This tub closes a folding mini quadcopter from below and takes its battery. x runs to the nose, y left, z up from the floor, in mm.
- Upper shell: seam z 15.2 behind x 1.5, 6.5 ahead of x 8; 1.4 x 4 screws at (22.2, ±13.8) and (-19.6, ±17.9).
- Rear arms turn on 4.0 posts at the latter points, tips at z 14.7. Undersides z 15.25. They stop open at 124° from the nose.
- A folded front arm's foot, 9.8 across at (-13.4, ±18.2), rises to z 13.0.
- Front axles, 5.5 and 4.0 thick, pass (14.4, ±18.9, 6.5), slanted 16°. Their inner ends, 9 to 12 in, are half cams of radius 3, to be sprung against both stops. A lug of radius 3.85, 3.2 to 6 in, turns with each axle and keeps it in.
- Battery pack: 20.2 wide, underside z 2.5, enters from the tail. Its catch, 8 wide, drops 0.7 at x -24.7 to -18.5 and is released by fingertip.
- Camera: 6 wide, 6 high and 3.2 deep, on the centreline, back at x 20.6, underside z 2.4. Its lens barrel, 3.6 thick at z 5.4, reaches 2.6 further forward.
- The tail stands on this part.
- Load: 7 N upward at a rotor.
- Yearly need: 200,000.

The tightest place is under the rear pivots, where the arm runs at z 15.25 and a folded foot reaches 13.0. A lug 1.8 thick fits there and leaves 0.4 over the foot. A crescent 2.8 high on it stops the open arm.

For the front cams I free two tongues in the belly, each 13.3 long and 1.35 thick. Passing the cam bends a tongue about 0.55, some 10.5 from its root: a strain of 1.5 x 1.35 x 0.55/10.5² = 1.0%, which ABS springs back from. The ridge's front flank is 30°, because the bending tongue tilts it into the cam and a steeper one would wedge.

The pack slides on two ledges between short guide ribs, and much of the belly between the ledges is open. A 9 x 10 window receives the catch and a fingertip. Two hollow skids carry the tail. The tub is injection moulded with 1.1 walls and 1° of draft.

The model, in build123d:

```python
"""Lower shell."""

from functools import cache
from math import cos, radians, sin, tan
from build123d import *

WALL = 1.0
LOWER_WALL = 1.1
DRAFT, RIB_DRAFT = 1, 0.6
SHUT_OFF = 3  # degrees, on edges along which one mould half closes on the other
PLAY = 0.1  # a side, where mouldings run on each other
SLOT = 0.7  # round a spring tongue
LEAD_IN = 0.3
SNAP_ROOM = 0.15  # behind a barb that has snapped home
BELLY_Z = 1.3
HINGE_Z = 6.5
SEAM_Z = 15.2
FLOOR_Z = BELLY_Z + LOWER_WALL
SEAM_X = (1.5, 8.0)  # the seam falls from the rear pivots to the front hinges
HALF_WIDTH = 12.5
ROOF_Y = 8.3
NOSE_X = 26.6
NOSE_CORNER_X = 25.3
TAIL_CORNER_X = -26.7
BELLY_CHAMFER = 1.2
VENT_X, VENTS, VENT_R = -14.5, [(18.8, 17), (30, 5)], 1.5  # the belly is open under the pack, which runs on its two ledges
SKID, SKID_D = (-22, 7.5), 3.2
HINGE_X = 14.4
HINGE_Y = 18.9
HINGE_SLANT = 16
BARREL_R = 4.3
BARREL_L = 3.1
BASE, BASE_SHIFT, BASE_L = (5.6, 5), 0.5, 6.5
SHOULDER = [(18, 12.2), (25.3, 12.2), (24, 16.4), (18, 16.4)]
SHOULDER_R, SHOULDER_UP, SHOULDER_DOWN = 2, 2.8, 3.5
EAR = [(8.7, 10.9), (12, 10.9), (12, 14.8), (8.7, 13.9)]
EAR_R, EAR_H = 1.2, 1.5
JOURNAL_D, AXLE_D, AXLE_L, CHANNEL_W = 5.5, 4, 12, 1.5
STOP_R, STOP_Y = 3.85, (3.2, 6)
CAM_R = 3
CAM_L = 3
LEAF_X, LEAF_Y, LEAF_T, LEAF_RIDGE_L = (7, 20.3), (4.4, 9.9), 1.35, 1.8  # detent tongue in the belly
LEAF_LIFT, LEAF_PRELOAD = 0.75, 0.4  # it is bent so far by the cam, and at either stop; the axle's play takes 0.2 of each
LEAF_FLANK = 30  # degrees, on the ridge's front: the bending tongue tilts it into the cam, where a steeper one would wedge
EDGE_R = 0.6
PIVOT_X = -19.6
PIVOT_Y = 17.9
REAR_ANGLE = 124
REAR_W = 6.8
LUG_R = 5.9
NECK_X = (-24.5, -15.3)
CRESCENT = [(-6.2, 4.1), (-8.1, 0), (-5.1, -5.4)]
DISH_T = 1.8
CRESCENT_H = 2.8
GATEWAY_X = (-3.1, -0.3)
POST_D = 4
POST_SINK = 0.5
HUB_R = 3
RING_R = 5.2
HEAD_D = 2.7
CLEAR_D = 1.6
BOSS_D = 3
FRONT_SCREW, SPIGOT_L = (22.2, 13.8), 1.5
SCREW_SEATS = [(FRONT_SCREW, HINGE_Z - SPIGOT_L - WALL), ((PIVOT_X, PIVOT_Y), SEAM_Z - POST_SINK - WALL)]
TRAY_Y = 10.1
LATCH_X = (-24.7, -14.7)
FINGER_WINDOW = (9, 10)
GUIDE_X, GUIDE_TOP = (-21, -9, 2), 8  # ribs that guide the pack's sides
RIB_W = 1.2
CAMERA, CAMERA_X, OPTIC_D, OPTIC_L = (3.2, 6, 6), 20.6, 3.6, 2.6
CAMERA_Z = FLOOR_Z + CAMERA[2] / 2
FAR = 80
HINGE = Location((HINGE_X, HINGE_Y, HINGE_Z), (0, 0, HINGE_SLANT))
PIVOT = Pos(PIVOT_X, PIVOT_Y, 0)


def slope(angle):
    return tan(radians(angle))


def polar(r, angle):
    return r * cos(radians(angle)), r * sin(radians(angle))


def both(shape):
    return [shape, shape.mirror(Plane.XZ)]


def block(x, y, z):
    """A box between the limits given on each axis."""
    with BuildPart() as box:
        with Locations((min(x), min(y), min(z))):
            Box(abs(x[1] - x[0]), abs(y[1] - y[0]), abs(z[1] - z[0]), align=Align.MIN)
    return box.part


def drafted(plan, root, tip, angle=RIB_DRAFT):
    """A plan extruded from the height of its root to that of its tip, and drafted toward the tip."""
    pull = Plane((0, 0, root), z_dir=(0, 0, tip - root))
    with BuildPart() as part:
        extrude(Pos(0, 0, root) * plan, abs(tip - root), dir=pull.z_dir)
        draft(part.faces().filter_by(lambda f: abs(f.normal_at().Z) < 0.5), pull, angle)
    return part.part


def rib(x, y, root, tip, angle=RIB_DRAFT):
    with BuildSketch() as plan:
        with Locations((min(x), min(y))):
            Rectangle(abs(x[1] - x[0]), abs(y[1] - y[0]), align=Align.MIN)
    return drafted(plan.sketch, root, tip, angle)


def peg(at, d, root, tip, angle=RIB_DRAFT):
    """A round post or core pin that tapers from its root to its tip."""
    with BuildPart() as part:
        with BuildSketch(Plane.XZ):
            Polygon((0, root), (d / 2, root), (d / 2 - abs(tip - root) * slope(angle), tip), (0, tip), align=None)
        revolve(axis=Axis.Z)
    return Pos(*at) * part.part


def around(centre, size):
    return centre - size / 2, centre + size / 2


def tongue_slot(x, y, z):
    """The U-shaped slot round a spring tongue that runs from its root x[0] to its tip x[1]."""
    beyond = x[1] + (SLOT if x[1] > x[0] else -SLOT)
    return block((x[0], beyond), (y[0] - SLOT, y[1] + SLOT), z) - block(x, y, z)


def sector(r0, r1, a0, a1):
    with BuildSketch() as sketch:
        with BuildLine():
            for r in (r0, r1):
                CenterArc((0, 0), r, a0, a1 - a0)
            for a in (a0, a1):
                Line(polar(r0, a), polar(r1, a))
        make_face()
    return sketch.sketch


@cache
def below_seam():
    with BuildPart() as below:
        with BuildSketch(Plane.XZ):
            Polygon((-FAR, -FAR), (FAR, -FAR), (FAR, HINGE_Z), (SEAM_X[1], HINGE_Z), (SEAM_X[0], SEAM_Z), (-FAR, SEAM_Z), align=None)
        extrude(amount=FAR, both=True)
    return below.part


@cache
def lower_hull(inset=0):
    """The tub with its chamfered belly, or the room that lies inset inside it."""
    grow = (SEAM_Z - HINGE_Z) * slope(DRAFT)
    left = [(NOSE_X + grow, ROOF_Y), (NOSE_CORNER_X + grow, HALF_WIDTH), (TAIL_CORNER_X, HALF_WIDTH)]
    with BuildPart() as hull:
        with BuildSketch(mode=Mode.PRIVATE) as plan:
            Polygon(*left, *[(x, -y) for x, y in left[::-1]], align=None)
            if inset:
                offset(amount=-inset, kind=Kind.INTERSECTION)
        add(drafted(plan.sketch, SEAM_Z, BELLY_Z + inset, DRAFT))
        chamfer(hull.faces().sort_by(Axis.Z)[0].edges().sort_by(Axis.X)[1:], BELLY_CHAMFER - 0.6 * inset)
    return hull.part


def along_hinge(r, start, end):
    """A cylinder on the hinge's axis, between two depths from the barrel's end."""
    with BuildPart() as part:
        with BuildSketch(Plane.XZ.offset(start)):
            Circle(r)
        extrude(amount=end - start)
    return part.part


def lug_sweep(play=0):
    """The ring through which the front axle's lug turns, with a 45 degree gusset toward the arm"""
    r, (start, end) = JOURNAL_D / 2, STOP_Y
    with BuildPart() as ring:
        with BuildSketch():
            Polygon((0, 2 * play - start), (r, 2 * play - start), (STOP_R + 2 * play, r - STOP_R - start), (STOP_R + 2 * play, -end - 2 * play),
                    (0, -end - 2 * play), align=None)
        revolve(axis=Axis.Y)
    return ring.part


@cache
def hinge_boss(way):
    """Barrel, base, shoulder and ear of the left front hinge, for the shell above (1) or below (-1) the seam."""
    with BuildPart() as barrel:
        with BuildSketch(Plane.XZ):
            with Locations((BASE_SHIFT, 0)):
                Ellipse(*BASE)
        extrude(amount=BARREL_L + BASE_L)
        add(rib((-FAR, FAR), (-FAR, -BARREL_L), 0, way * BASE[0], DRAFT), mode=Mode.INTERSECT)
        add(along_hinge(BARREL_R, 0, BARREL_L + 1) & rib((-FAR, FAR), (-FAR, 0), 0, way * BASE[0], DRAFT))
    with BuildPart() as boss:
        for outline, r, h, corner in ((SHOULDER, SHOULDER_R, SHOULDER_UP if way > 0 else SHOULDER_DOWN, 2), (EAR, EAR_R, EAR_H, 3)):
            with BuildSketch(mode=Mode.PRIVATE) as plan:
                Polygon(*outline, align=None)
                fillet(plan.vertices().sort_by_distance((*outline[corner], 0))[0], r)
            flange = drafted(plan.sketch, HINGE_Z, HINGE_Z + way * h, DRAFT).solid()
            add(flange.fillet(EDGE_R, flange.faces().sort_by(Axis.Z)[-1 if way > 0 else 0].edges().sort_by(Axis.Y)[1:]))
        add(HINGE * barrel.part)
    return boss.part


@cache
def hinge_seat(way):
    """Bearings of the left front axle and the room for its lug; in the upper shell a quadrant stays, as both stops"""
    with BuildPart() as seat:
        add(lug_sweep(PLAY))
        if way > 0:
            add(block((-FAR, 0), (-FAR, 0), (-FAR, FAR)), mode=Mode.SUBTRACT)
        add(along_hinge(JOURNAL_D / 2 + PLAY, -1, STOP_Y[1] + 2 * PLAY))
        add(along_hinge(AXLE_D / 2 + PLAY, 0, AXLE_L - CAM_L))
        add(rib((-FAR, FAR), (-FAR, WALL / 2), -way * BARREL_R, way * BARREL_R, SHUT_OFF), mode=Mode.INTERSECT)
    return HINGE * seat.part


def lug_outline(r, neck_y):
    with BuildSketch() as plan:
        with Locations((PIVOT_X, PIVOT_Y)):
            Circle(r)
        with Locations((NECK_X[0], neck_y)):
            Rectangle(NECK_X[1] - NECK_X[0], PIVOT_Y - neck_y, align=Align.MIN)
    return plan.sketch


def crescent(sink=0):
    """The open stop behind the left pivot, about the pivot."""
    x, y = CRESCENT[2]
    with BuildSketch() as plan:
        with BuildLine():
            ThreePointArc(*CRESCENT)
            step = [(x + sink, y - sink)] if sink else []
            Polyline((x, y), *step, (0, y - sink), (0, 0), CRESCENT[0])
        make_face()
        with Locations(Rot(0, 0, REAR_ANGLE)):
            Rectangle(FAR, REAR_W, align=(Align.MIN, Align.CENTER), mode=Mode.SUBTRACT)
    return plan.sketch


@cache
def open_stop():
    """The crescent as it stands on the dish: it stops the left rear arm and shields its leads."""
    with BuildSketch() as plan:
        add(crescent())
        with Locations((GATEWAY_X[0] - 6 * PLAY, HALF_WIDTH - PIVOT_Y + PLAY)):
            Rectangle(FAR, FAR, align=(Align.MAX, Align.MIN), mode=Mode.INTERSECT)
        Circle(RING_R + 2 * PLAY, mode=Mode.SUBTRACT)
        add(sector(HUB_R, LUG_R + PLAY, REAR_ANGLE, 220), mode=Mode.SUBTRACT)
    return PIVOT * drafted(plan.face(), SEAM_Z, SEAM_Z + CRESCENT_H)


@cache
def lower_openings():
    """What the core opens in the lower shell: the camera's seat, the bay's mouth, bearings and spigot holes"""
    with BuildPart() as openings:
        with BuildSketch(Plane.YZ.offset(CAMERA_X + CAMERA[0])):
            with Locations((0, CAMERA_Z + 1)):
                SlotCenterToCenter(2, OPTIC_D + 2 * PLAY, rotation=90)
        extrude(amount=OPTIC_L + 2)
        add(rib((0, NOSE_X + PLAY), (-FAR, FAR), BELLY_Z, SEAM_Z, -SHUT_OFF), mode=Mode.INTERSECT)
        add(rib((TAIL_CORNER_X, TAIL_CORNER_X + 2), around(0, 2 * TRAY_Y + 4 * PLAY), FLOOR_Z, SEAM_Z, -SHUT_OFF))
        add(both(hinge_seat(-1)))
        for (at, seat_z), d in zip(SCREW_SEATS, (BOSS_D, POST_D)):
            add(both(peg(at, d + PLAY, seat_z + WALL, seat_z + WALL + SPIGOT_L, 0)))
            add(both(peg(at, CLEAR_D, seat_z, seat_z + WALL, 0)))
    return openings.part


@cache
def make_lower_shell():
    with BuildPart() as fittings:
        for x in GUIDE_X:
            add(both(rib(around(x, RIB_W), (TRAY_Y + PLAY, HALF_WIDTH), BELLY_Z, GUIDE_TOP)))
        back = block((CAMERA_X - PLAY - LOWER_WALL, CAMERA_X - PLAY), around(0, CAMERA[1]), (BELLY_Z, CAMERA_Z))  # behind the camera
        add(back.solid().chamfer(2 * LEAD_IN, None, back.edges().group_by(Axis.Z)[-1].sort_by(Axis.X)[-1:]))
    with BuildPart() as leaf_ridge:  # a flank presses on the cam's edge at each end of the fold
        top, foot = LEAF_LIFT - CAM_R, FLOOR_Z - HINGE_Z
        drop = LEAF_LIFT - PLAY - LEAF_PRELOAD
        back_edge, front_edge = drop - CHANNEL_W / 2, CHANNEL_W / 2 - drop / slope(LEAF_FLANK)
        base = top - foot - back_edge
        with BuildSketch(Plane.XZ.offset(AXLE_L - LEAF_RIDGE_L)):
            Polygon((-base, foot), (base, foot), (base, top - (base - front_edge) * slope(LEAF_FLANK)), (front_edge, top), (back_edge, top), align=None)
        extrude(amount=LEAF_RIDGE_L)
    with BuildPart() as shell:
        add(lower_hull())
        add(both(hinge_boss(-1)))
        with BuildSketch(Plane.XY.offset(SEAM_Z - DISH_T)) as dish:
            add(lug_outline(RING_R, HALF_WIDTH - WALL / 2))
            add(PIVOT * crescent(WALL / 2))
        add(both(extrude(amount=DISH_T, mode=Mode.PRIVATE)))
        add(lower_hull(LOWER_WALL) - fittings.part, mode=Mode.SUBTRACT)
        add(below_seam(), mode=Mode.INTERSECT)
        add(both(open_stop()))
        add(lower_openings(), mode=Mode.SUBTRACT)
        add(both(block((LEAF_X[0] - 1.5, LEAF_X[1]), LEAF_Y, (FLOOR_Z - LEAF_T, FLOOR_Z))))  # the detent's tongues
        add(both(tongue_slot(LEAF_X, LEAF_Y, (0, FLOOR_Z + 1))), mode=Mode.SUBTRACT)
        add(both(HINGE * leaf_ridge.part))
        # The latch's window, wide enough for a fingertip; the vent, skids and counterbores
        with BuildSketch(Plane.XY.offset(BELLY_Z)):
            with Locations((LATCH_X[0] - 2 * SNAP_ROOM, 0)):
                RectangleRounded(*FINGER_WINDOW, EDGE_R, align=(Align.MIN, Align.CENTER))
            with Locations((VENT_X, 0)):
                for size in VENTS:
                    RectangleRounded(*size, VENT_R, align=(Align.MIN, Align.CENTER))
        extrude(amount=LOWER_WALL, mode=Mode.SUBTRACT)
        skid = peg(SKID, SKID_D, BELLY_Z, 0, 10)
        add(both(skid.solid().fillet(EDGE_R, skid.edges().sort_by(Axis.Z)[:1])))
        add(both(peg(SKID, SKID_D - 2 * WALL, FLOOR_Z, WALL, 5)), mode=Mode.SUBTRACT)
        for at, seat_z in SCREW_SEATS:
            add(both(peg(at, HEAD_D + 3 * PLAY, seat_z - 2, seat_z, 0)), mode=Mode.SUBTRACT)
    return shell.part


result = make_lower_shell()
```
